- Rear frame half of a radio-controlled indoor truck; 150 a year.
- Datum, mm: floor under the nose; x left, y aft, z up. Top z 48.5.
- Front half, y 121: dovetail grooves x ±14 (mouth 4.3, base 6.6, depth 3.65, floor z 28.5); pilots x ±38.5, z 30.
- Bogie 57 x 75, top z 33.5, rocks ±10° on 6 mm spacers (y 227, z 24, x ±28.5 to ±32.5); 10 N.
- Battery 53 x 29 x 14.8, crosswise at y 168, out downward; snap-in hatch z 16.3–18.3, with a barb (x ±5, to y 121.8) and two tongues (x ±16 to ±24, to y 185.1).
- Switch board: holes x ±23.5, y 138; top z 34.5.
- Box: pilots (±39, 132), (±25, 277); 3 mm dowels (39, 142), (−11, 274).
- Skirt lugs: (±39, 160), z 39.5.
- Mudguards, x ±32: holes y 189.5, 264.5; cone seats y 205, 249; z 42.5.
- Tail bar, y 296: holes x ±12, pegs x ±26, z 41.
- Leads run forward under the box: the supply's two wires rise from the switch board at (±2.1, 145), the motors' rise from the bogie at (−18.5, 220) and (18.5, 234), the tail lamps' come in from both sides at y 285.5.

Nearly everything hangs from one flat face, so I print the frame in PETG with its deck on the bed. Rails, walls and bosses then rise from it; the floors of the lead troughs and the strips that close the hatch's slots are short bridges.

The deck is 2 mm thick. Rails of 1.6 mm, with outer faces at x ±32, straddle the bogie. Inside them the hangers thicken to 3.2 mm round 6.3 mm bores. Each bore takes half of 10 N: 5 / (6 × 3.2) = 0.26 MPa. Cross walls 28 mm before and behind the pivot end at z 38.6, where the bogie's top meets them at 10°.

The dovetails stop on the floor of their grooves, which brings both decks level. A channel 15 mm wide and 5 mm deep is open at the top, so leads are laid in, not threaded. The bay has ribs above and beside the battery. Slots in the cross walls at y 121 and y 184 take the hatch's barb and tongues.

CAD program (build123d, mm):

```python
"""Rear frame."""

import math
from build123d import *

SIDES = (1, -1)
UP = (0, 0, 1)
DOWN = (0, 0, -1)
FORE = (0, -1, 0)
AFT = (0, 1, 0)
LEFT = (1, 0, 0)
ADD = Mode.ADD
CUT = Mode.SUBTRACT
FOOT = (Align.CENTER, Align.CENTER, Align.MIN)
PUSH = 0.2
RUN = 0.3
LEAD = 0.4
PILOT = 1.6
CLEAR = 2.4
BOSS = 5.6
PEG = 3
PILOT_DEPTH = 7
FLOAT = 0.8
WALL, THIN = 1.6, 1.2
DOWEL = (3, 6)
SKIRT_HALF = 47.5
BOTTOM = 15.5
DECK = 48.5
AXLE_Z, FRONT_AXLE, WHEELBASE, TANDEM = 20, 53, 150, 48
REAR_AXLES = (FRONT_AXLE + WHEELBASE, FRONT_AXLE + WHEELBASE + TANDEM)
BOGIE = sum(REAR_AXLES) / 2
BOX_SCREWS, BOX_DOWELS = [(39, 132), (25, 277)], [(39, 142), (-11, 274)]
GUARD = [(174, BOTTOM), (174, 34), (186, DECK - PUSH), (274, DECK - PUSH), (287, 31), (287, 11)]
GUARD_SCREW_Z = 42.5
GUARD_SCREW_Y = (BOGIE - 37.5, BOGIE + 37.5)
GUARD_CONE = 5
GUARD_CONE_Y = (BOGIE - 22, BOGIE + 22)
SKIRT_SCREW_X = 39
SKIRT_SCREW_Y = (108, 160)
SKIRT_LUG_Z = 39.5
UNDER = DECK - 2
FRAME_SPLIT = 121
FRAME_END = 296
REAR_RAIL = 32
BAY_Z = 14.5
JOINT_SCREW, JOINT_Z, DOVETAIL, DOVETAIL_Z = (38.5, 30), 26.5, (14, 4, 3.5), 28.5
CHANNEL_HALF, CHANNEL_Z, TAIL_CHANNEL = 7.5, 43.5, (283, 288)  # the leads are laid in from above, and the box covers them
BATTERY, BATTERY_BAY, BAY_END = (53, 29, 14.8), (56, 31), 183.7  # bay for two 14500 cells
BATTERY_Y = BAY_END - BATTERY_BAY[1] / 2
HATCH_Z = 16.3
HATCH_T = 2
BARB_HALF = 5
TONGUE_X = (16, 24)
LATCH_HALF = 26
TAIL_BAR = (42, 7, 34)
TAIL_SCREW = (12, 41)
TAIL_PEG = 26
MODULE = 1
PINION_TEETH = 12
GEAR_TEETH = 22
CENTRES = MODULE * (PINION_TEETH + GEAR_TEETH) / 2
MOTORS = [(1, REAR_AXLES[0] + CENTRES), (-1, REAR_AXLES[1] - CENTRES)]  # the way each points, and its y
CASE_X = 28.5
CASE_Y = 37.5
CASE_Z = 13.5
ROCK, ROCK_Z, ROCK_STOP, BOGIE_RAIL_Z = 10, 24, 28, 31  # degrees each way; the pivot's height; from the pivot to each stop
ROCK_STOP_Z = ROCK_Z + (AXLE_Z + CASE_Z - ROCK_Z) / math.cos(math.radians(ROCK)) + ROCK_STOP * math.tan(math.radians(ROCK))
ROCK_SLEEVE = (3.2, 6, 4)
BOARD_T = 1.6
SWITCH_BOARD_Y = 138
SWITCH_BOARD_Z = 34.5 - BOARD_T
SWITCH_HOLES = [(-23.5, 0), (23.5, 0)]


def facing(at, way):
    return Plane(origin=at, z_dir=way).location


def block(x0, x1, y0, y1, z0, z1, mode=ADD):
    with Locations(((x0 + x1) / 2, (y0 + y1) / 2, (z0 + z1) / 2)):
        Box(abs(x1 - x0), abs(y1 - y0), abs(z1 - z0), mode=mode)


def boss(at, way, d, length):
    with Locations(facing(at, way)):
        Cylinder(d / 2, length, align=FOOT)


def peg(at, way, d, length):
    """A pin with a lead-in at its tip."""
    boss(at, way, d, length - LEAD)
    with Locations(facing(Vector(at) + Vector(way) * (length - LEAD), way)):
        Cone(d / 2, d / 2 - LEAD, LEAD, align=FOOT)


def hole(at, way, d, depth, lead=0.0):
    with Locations(facing(at, way)):
        Cylinder(d / 2, depth, align=FOOT, mode=CUT)
        if lead:
            Cone(d / 2 + lead, d / 2, lead, align=FOOT, mode=CUT)


def oblong(d, longer):
    with BuildSketch() as sketch:
        SlotOverall(d + longer, d)
    return sketch.sketch


def slot(at, way, along, d, depth, lead=0.0, longer=FLOAT):
    """Seat for the second of two pegs: it is longer along the line between them, and only keeps the piece from turning."""
    face = Plane(origin=at, x_dir=along, z_dir=way)
    extrude(face * oblong(d, longer), depth, dir=way, mode=CUT)
    if lead:
        loft([face * oblong(d + 2 * lead, longer), face.offset(lead) * oblong(d, longer)], mode=CUT)


def peg_seat(at, way, depth):
    """Of a pair of pegs across the truck, the left one stands in a round hole and the right one in a slot."""
    if at[0] > 0:
        hole(at, way, PEG, depth, 0.3)
    else:
        slot(at, way, LEFT, PEG, depth, 0.3)


def pilot(at, way, depth=PILOT_DEPTH):
    hole(at, way, PILOT, depth, 0.3)


def dowel_seat(x, y, way):
    """A boss with a blind hole for half of a dowel that stands in the deck's face."""
    depth = DOWEL[1] / 2 + PUSH
    boss((x, y, DECK), way, BOSS, depth + THIN)
    hole((x, y, DECK), way, DOWEL[0] + PUSH, depth, LEAD)


def outline(points, radii=None):
    """A closed outline; radii rounds corners, by their index."""
    with BuildSketch() as sketch:
        Polygon(*points, align=None)
        for k, radius in (radii or {}).items():
            fillet(sketch.vertices().sort_by_distance((*points[k], 0))[0], radius)
    return sketch.sketch


def both_sides(points, radii=None):
    """The outline whose +x half is given."""
    last = 2 * len(points) - 1
    return outline(points + [(-x, y) for x, y in reversed(points)], {j: r for k, r in (radii or {}).items() for j in (k, last - k)})


def rectangle(u0, u1, v0, v1, radius=0):
    return outline([(u0, v0), (u1, v0), (u1, v1), (u0, v1)], dict.fromkeys(range(4), radius) if radius else None)


def along_x(sketch, x0, x1, mode=ADD):
    """Extrudes a side view, drawn in (y, z)."""
    return extrude(Plane.YZ.offset(x0) * sketch, x1 - x0, dir=(1, 0, 0), mode=mode)


def along_y(sketch, y0, y1, mode=ADD):
    """Extrudes a front view, drawn in (x, z)."""
    return extrude(Plane.XZ.offset(-y0) * sketch, y1 - y0, dir=AFT, mode=mode)


def along_z(sketch, z0, z1, mode=ADD):
    """Extrudes a plan, drawn in (x, y)."""
    return extrude(Plane.XY.offset(z0) * sketch, z1 - z0, dir=UP, mode=mode)


def cross_wall(half, y0, y1, z):
    block(-half, half, y0, y1, z, UNDER)


def lead_channel(y0, y1):
    along_y(both_sides([(CHANNEL_HALF - 2, CHANNEL_Z), (CHANNEL_HALF, CHANNEL_Z + 2), (CHANNEL_HALF, DECK)]), y0, y1, CUT)


def deck_window(x0, x1, y0, y1):
    along_z(rectangle(*sorted((x0, x1)), y0, y1, 2), UNDER, DECK, CUT)


def hanging_boss(x, y, z, depth=PILOT_DEPTH):
    """A boss under the deck that ends at z and takes a screw from below."""
    peg((x, y, UNDER), DOWN, BOSS, UNDER - z)
    pilot((x, y, z), UP, depth)


def dovetail(s, play):
    x, neck, depth = DOVETAIL
    half = neck / 2 + play
    return outline([(s * x - half, FRAME_SPLIT), (s * x - half - depth / 3, FRAME_SPLIT - depth - play), (s * x + half + depth / 3, FRAME_SPLIT - depth - play), (s * x + half, FRAME_SPLIT)])


skirt, rail, hatch_top = SKIRT_HALF - WALL, REAR_RAIL - WALL, HATCH_Z + HATCH_T + 0.1
bay_front, battery_top, tail_z = BAY_END - BATTERY_BAY[1], HATCH_Z + HATCH_T + BATTERY[2] + 0.4, TAIL_BAR[2] + 2
trough, (tail_front, tail_back) = CHANNEL_HALF + THIN, TAIL_CHANNEL
with BuildPart() as frame:
    along_z(both_sides([(skirt, FRAME_SPLIT), (skirt, GUARD[0][0] - 8), (REAR_RAIL, GUARD[0][0] + 4), (REAR_RAIL, FRAME_END)]), UNDER, DECK)
    cross_wall(REAR_RAIL, FRAME_SPLIT, FRAME_SPLIT + WALL, BAY_Z)
    cross_wall(REAR_RAIL, bay_front - THIN, bay_front, hatch_top)
    cross_wall(REAR_RAIL, BAY_END, BAY_END + WALL, BAY_Z)
    cross_wall(REAR_RAIL, BOGIE - WALL / 2, BOGIE + WALL / 2, AXLE_Z + CASE_Z + 1.5)  # braces the hangers
    for e in SIDES:  # the bogie's stops
        cross_wall(REAR_RAIL, BOGIE + e * (ROCK_STOP - WALL), BOGIE + e * ROCK_STOP, ROCK_STOP_Z)
    cross_wall(REAR_RAIL, FRAME_END - WALL, FRAME_END, tail_z)
    cross_wall(trough, bay_front, tail_back, CHANNEL_Z - THIN)  # troughs for the leads
    cross_wall(REAR_RAIL, tail_front - THIN, tail_back + THIN, CHANNEL_Z - THIN)
    block(-24, -17, bay_front - THIN, bay_front, hatch_top, 30, CUT)  # the battery's lead
    block(-BARB_HALF - RUN, BARB_HALF + RUN, FRAME_SPLIT, FRAME_SPLIT + WALL, HATCH_Z - 0.1, hatch_top + RUN, CUT)  # for the hatch's barb
    for s in SIDES:
        along_x(outline([(FRAME_SPLIT, BAY_Z), (BAY_END + WALL, BAY_Z), (BAY_END + WALL + 6, BOGIE_RAIL_Z), (BOGIE + CASE_Y, BOGIE_RAIL_Z), (tail_front, tail_z),
                         (FRAME_END, tail_z), (FRAME_END, UNDER), (FRAME_SPLIT, UNDER)]), s * rail, s * REAR_RAIL)
        # hanger of the bogie
        along_x(outline([(BOGIE - 13, UNDER), (BOGIE - 13, BOGIE_RAIL_Z), (BOGIE - 5, ROCK_Z - 6.5), (BOGIE + 5, ROCK_Z - 6.5), (BOGIE + 13, BOGIE_RAIL_Z), (BOGIE + 13, UNDER)],
                        {2: 4, 3: 4}), *sorted((s * (CASE_X + RUN), s * REAR_RAIL)))
        hole((s * REAR_RAIL, BOGIE, ROCK_Z), (-s, 0, 0), ROCK_SLEEVE[1] + RUN, REAR_RAIL - CASE_X, 0.3)
        # joint with the front frame
        along_z(dovetail(s, 0), DOVETAIL_Z + 1, DECK)
        loft([Plane.XY.offset(DOVETAIL_Z) * dovetail(s, -LEAD), Plane.XY.offset(DOVETAIL_Z + 1) * dovetail(s, 0)])
        block(s * rail, s * (JOINT_SCREW[0] + 3), FRAME_SPLIT, FRAME_SPLIT + 2, JOINT_Z, UNDER)
        hole((s * JOINT_SCREW[0], FRAME_SPLIT, JOINT_SCREW[1]), AFT, CLEAR, 2)
        # battery bay: ribs above the pack and at its ends, stops for the hatch, slots for its tongues
        block(s * 14, s * (14 + THIN), bay_front, BAY_END, battery_top, UNDER)
        block(s * BATTERY_BAY[0] / 2, s * rail, BATTERY_Y - 1, BATTERY_Y + 1, hatch_top, UNDER)
        block(s * (LATCH_HALF + 1), s * rail, FRAME_SPLIT, FRAME_SPLIT + 5, hatch_top, UNDER)
        block(s * (TONGUE_X[0] - RUN), s * (TONGUE_X[1] + RUN), BAY_END, BAY_END + WALL, HATCH_Z - 0.1, hatch_top + RUN, CUT)
        deck_window(s * 16.5, s * 28, bay_front + 2, BAY_END - 2)
        hanging_boss(s * SKIRT_SCREW_X, SKIRT_SCREW_Y[1], SKIRT_LUG_Z)
        for x, y in BOX_SCREWS:
            hole((s * x, y, DECK), DOWN, CLEAR, DECK - UNDER)
        # the mudguard's bosses and locating cones
        for y in GUARD_SCREW_Y:
            block(s * (REAR_RAIL - PILOT_DEPTH), s * REAR_RAIL, y - 3, y + 3, GUARD_SCREW_Z - 3, UNDER)
            pilot((s * REAR_RAIL, y, GUARD_SCREW_Z), (-s, 0, 0), 5.8)
        for y in GUARD_CONE_Y:
            with Locations(facing((s * REAR_RAIL, y, GUARD_SCREW_Z), (s, 0, 0))):
                Cone(GUARD_CONE / 2, GUARD_CONE / 2 - THIN, THIN, align=FOOT)
        # the tail bar's bosses and the seats for its pegs
        x, z = s * TAIL_SCREW[0], TAIL_SCREW[1]
        block(x - 3, x + 3, tail_back, FRAME_END, z - 3, UNDER)
        pilot((x, FRAME_END, z), FORE, 6.6)
        peg_seat((s * TAIL_PEG, FRAME_END, z), FORE, WALL)
        for e in SIDES:
            deck_window(s * (trough + 1), s * (CASE_X - 1), *sorted((BOGIE + e * 2, BOGIE + e * (ROCK_STOP - 3))))
    for x, y in SWITCH_HOLES:
        hanging_boss(x, SWITCH_BOARD_Y + y, SWITCH_BOARD_Z + BOARD_T)
    for x, y in BOX_DOWELS:
        dowel_seat(x, y, DOWN)
    lead_channel(FRAME_SPLIT, tail_back)
    along_x(outline([(tail_front, DECK), (tail_front, CHANNEL_Z + 1), (tail_front + 1, CHANNEL_Z), (tail_back - 1, CHANNEL_Z), (tail_back, CHANNEL_Z + 1), (tail_back, DECK)]),
            -REAR_RAIL, REAR_RAIL, CUT)
    for way, y in MOTORS:  # each motor's lead comes over the trough's side
        block(0, -way * (trough + 3), y - 4, y + 3, CHANNEL_Z + 1.5, DECK, CUT)
    deck_window(-17, 17, FRAME_SPLIT + 5, bay_front - 3)

result = frame.part
```
